This piece forms the docking face of an RF unit, 300 a year, and returns 22 A at 13.56 MHz to the unit's wall. Coordinates are from the output connector's axis, seen from the chamber; depths are outward from the wall.

- Wall: M4 screws from inside at -55 and 29 across, ±20 up. Its hole is 36 mm.
- Connector: 32 mm square flange seated at 16.5, M4 screws on a 24.7 mm square, 21.8 mm spigot behind.
- Docking face at 26.5, ending 26.5 to the right, with a 48 mm round recess for the chamber's sleeve.
- Two insulated M4 contact pins, 10 mm long behind the face, at -38.5 across, 4 and 12.7 down.
- Their socket, 19.6 × 10.7 mm, enters from the left edge against the wall and reaches 11.5 mm in. Its innermost 1.5 mm is a collar 23.6 mm wide, and its wings stay outside the edge. It needs wiring room.

The unit's side is 40.5 mm to the right. Dry room air.

The face needs flatness, threads and good contact with the wall, so I mill it from 6061-T6 and leave it bare, since anodising would insulate it. The wall under it must stay free of paint.

The body is 100 × 54 mm, which takes in all four wall screws and stops 2.5 mm short of the unit's side. It is 16.5 mm thick at the right and steps up to 26.5 mm for the docking face. The 48 mm recess goes down to the connector's seat, and a 22 mm bore takes the spigot. Two 10 mm scallops widen the recess.

From the back, a pocket of 26 × 36 mm, 18 mm deep, leaves 8.5 mm under the docking face. The pins are 10 mm long, so their ends come out into the pocket for soldering. A 20 × 11 mm slot from the left edge traps the socket against the wall without screws.

The eight M4 threads for the wall and connector screws are 9.5 mm deep and blind; only the two pins' holes run through, into the pocket.

CAD program (FreeCAD, mm):

```python
"""Output plate."""

import math
import FreeCAD as App
import Part
from FreeCAD import Vector

PITCH = {2: 0.4, 3: 0.5, 4: 0.7, 8: 1.25, 10: 1, 12: 1}
DOCK_LEFT, DOCK_STEP, DOCK_RIGHT, DOCK_H, DOCK_R = -62, 26.5, 38, 54, 6
DOCK_BASE, DOCK_T, RECESS, DOCK_BORE = 16.5, 26.5, 48, 22
SCALLOP, SCALLOP_R, SCALLOP_ANGLE = 10, 20.3, 25
OUT_PITCH = 24.7
OUT_SCREWS = [(a * OUT_PITCH / 2, b * OUT_PITCH / 2) for a in (-1, 1) for b in (-1, 1)]
DOCK_PINS = [(-38.5, -4), (-38.5, -12.7)]
DOCK_PIN = 4
DOCK_HOLES = [(x, y) for x in (-55, 29) for y in (-20, 20)]
DOCK_ROOM, DOCK_ROOM_AT, DOCK_ROOM_DEPTH = (26, 36), (-39, 0), 18  # wiring room
RED_W = 20
RED_T = 11
UP = Vector(0, 0, 1)
DOWN = Vector(0, 0, -1)


def on_z(places, z):
    return [Vector(x, y, z) for x, y in places]


def polar(radius, angle):
    return radius * math.cos(math.radians(angle)), radius * math.sin(math.radians(angle))


def drilled(shape, places, d, depth, way=DOWN):
    return shape.cut([Part.makeCylinder(d / 2, depth, p, way) for p in places])


def tapped(shape, places, d, depth, way=DOWN):
    shape = drilled(shape, places, d, depth, way)
    return drilled(shape, places, d - PITCH[d], depth + 3 * PITCH[d], way)


def rounded(length, width, height, radius, corner):
    """A block with rounded upright edges."""
    box = Part.makeBox(length, width, height, corner)
    return box.makeFillet(radius, [e for e in box.Edges if e.BoundBox.ZLength > height / 2])


def dock_block(right, height):
    return rounded(right - DOCK_LEFT, DOCK_H, height, DOCK_R, Vector(DOCK_LEFT, -DOCK_H / 2, 0))


plate = dock_block(DOCK_RIGHT, DOCK_BASE).fuse(dock_block(DOCK_STEP, DOCK_T)).removeSplitter()
plate = plate.cut(Part.makeCylinder(DOCK_BORE / 2, DOCK_BASE))
plate = plate.cut(Part.makeCylinder(RECESS / 2, DOCK_T - DOCK_BASE, Vector(0, 0, DOCK_BASE)))
scallops = [polar(s * SCALLOP_R, SCALLOP_ANGLE) for s in (1, -1)]
plate = drilled(plate, on_z(scallops, DOCK_T), SCALLOP, DOCK_T - DOCK_BASE)

room_corner = Vector(DOCK_ROOM_AT[0] - DOCK_ROOM[0] / 2, DOCK_ROOM_AT[1] - DOCK_ROOM[1] / 2, 0)
plate = plate.cut(rounded(*DOCK_ROOM, DOCK_ROOM_DEPTH, 4.5, room_corner))
plate = plate.cut(Part.makeBox(DOCK_ROOM_AT[0] - DOCK_LEFT, RED_W, RED_T, Vector(DOCK_LEFT, -RED_W / 2, 0)))

plate = drilled(plate, on_z(DOCK_PINS, DOCK_T), DOCK_PIN, DOCK_T)
plate = tapped(plate, on_z(OUT_SCREWS, DOCK_BASE), 4, 9.5)
plate = tapped(plate, on_z(DOCK_HOLES, 0), 4, 9.5, UP)

result = plate.removeSplitter()
Part.show(result)
```
